- Keeps the end of a small motor off the copper of the circuit board below it, and holds the two together.
- Motor end: flat, Ø12, facing the board across a 0.3 gap.
- Two solder tabs, 0.9 wide and 0.2 thick, pass through to the board at 4.0 each side of the motor's axis. The piece goes on after the tabs are in place.
- 6 V, −10 to 50 °C, motor vibration.
- 50,000 a year.

The gap is 0.3, so this is a film job: PET with adhesive on both faces, cut on a steel-rule die. PET insulates far beyond 6 V, and the adhesive fixes the board to the motor without a clip or another gluing step.

The disc matches the motor's 12 mm end, so it can be placed by its edge. Each tab gets a notch 3 wide, open to the rim. That leaves about 1 mm beside the tab, room for hand placing and for the heat of soldering. Open or closed, the cut-outs go over both tabs at once, but a closed 3 mm hole would leave only 0.5 mm of film at the rim, which tears easily.

The notches have round inner ends, which don't start a tear when the liner is peeled. A 5 mm web remains between them and keeps the disc in one piece.

The part in CadQuery (millimetres):

```python
"""Motor insulator. Double-sided adhesive film between the motor and the board's copper, notched for the tabs."""

import cadquery as cq

INSULATOR_T = 0.3
MOTOR_D = 12
MOTOR_TAB_X = 4
INSULATOR_NOTCH_W = 3

disc = (
    cq.Workplane("XY")
    .circle(MOTOR_D / 2)
    .extrude(INSULATOR_T)
    .faces(">Z")
    .workplane()
    .rarray(2 * MOTOR_TAB_X + INSULATOR_NOTCH_W, 1, 2, 1)
    .slot2D(2 * INSULATOR_NOTCH_W, INSULATOR_NOTCH_W)
    .cutThruAll()
)

result = disc
```
